- Holds an M12 x 1 inductive switch, level, in front of a steel target. Used three times in a tow tractor: once at the steering's centre mark, twice at the battery's gates. 600 a year.
- Datum: the mounting surface and the line through its two M5 threads, which lie 24 apart, across the switch's axis.
- Switch axis: 22 above the surface, midway between the threads.
- Target: 40 ahead of that line at the steering, 40.5 at the gates. The switch's face must stand 2 or 2.5 from it and be adjustable.
- Switches are 32 or 60 long, with a lock nut 18 across flats.
- The steering's target sweeps past sideways; keep 5 mm clear of it.
- Load: vibration only.

One bracket serves all three places if the gap is set by the switch's own thread. So the upright is tapped M12 x 1: the fitter screws the switch in to its gap and locks it with the nut.

It is 4 mm S235, laser cut, bent once to an L and zinc plated. Four millimetres give four turns of thread, enough to hold a light switch until the nut is tight. The upright is 44 wide and 42 high, and its front stands 28 ahead of the screws, 12 clear of the steering's target.

The foot's 5.5 holes lie 12 to each side of the axis. A cap head 8.5 across then misses the 12 mm barrel above it by 1.75 in plan, so the bracket can be screwed down or taken off with the switch in place.

CAD program (FreeCAD, mm):

```python
"""Switch bracket. The mounting surface is at z = 0 and the line through the two M5 threads at x = 190; the switch looks toward -x."""

import math
import FreeCAD as App
import Part
from FreeCAD import Vector

CLEAR = {3: 3.4, 4: 4.5, 5: 5.5, 6: 6.6, 8: 9, 10: 11, 12: 13.5, 16: 17.5}

LEDGE_Z = 365
SLEW_TOP = LEDGE_Z - 3
CARRIER_T = 25
CARRIER_TOP = LEDGE_Z + CARRIER_T
ADAPTER_H = 60
MOTOR_Z = SLEW_TOP + ADAPTER_H
LUG_Z = MOTOR_Z - 10
SWITCH_X, SWITCH_T, SWITCH_FEET = 162, 4, [(190, -12), (190, 12)]
SWITCH_H = LUG_Z - CARRIER_TOP

WIDTH = 44
BEND_R = 4  # inside radius
OUTER_R = BEND_R + SWITCH_T

top = SWITCH_H + 20
end = SWITCH_FEET[0][0] + 12
bend_x, bend_z = SWITCH_X + OUTER_R, OUTER_R  # centre of the bend


def point(x, z):
    return Vector(x, -WIDTH / 2, z)


def bend(r):
    """The quarter circle of radius r around the centre of the bend, from the upright leg to the foot."""
    k = r * math.sqrt(0.5)
    return Part.Arc(point(bend_x - r, bend_z), point(bend_x - k, bend_z - k), point(bend_x, bend_z - r))


section = [
    Part.LineSegment(point(SWITCH_X, top), point(SWITCH_X, bend_z)),
    bend(OUTER_R),
    Part.LineSegment(point(bend_x, 0), point(end, 0)),
    Part.LineSegment(point(end, 0), point(end, SWITCH_T)),
    Part.LineSegment(point(end, SWITCH_T), point(bend_x, SWITCH_T)),
    bend(BEND_R),
    Part.LineSegment(point(SWITCH_X + SWITCH_T, bend_z), point(SWITCH_X + SWITCH_T, top)),
    Part.LineSegment(point(SWITCH_X + SWITCH_T, top), point(SWITCH_X, top)),
]
wire = Part.Wire([s.toShape() for s in section])
bracket = Part.Face(wire).extrude(Vector(0, WIDTH, 0))

for x, y in SWITCH_FEET:
    bracket = bracket.cut(Part.makeCylinder(CLEAR[5] / 2, SWITCH_T + 2, Vector(x, y, -1)))
bracket = bracket.cut(Part.makeCylinder(12 / 2, SWITCH_T + 2, Vector(SWITCH_X - 1, 0, SWITCH_H), Vector(1, 0, 0)))

result = bracket
Part.show(result)
```
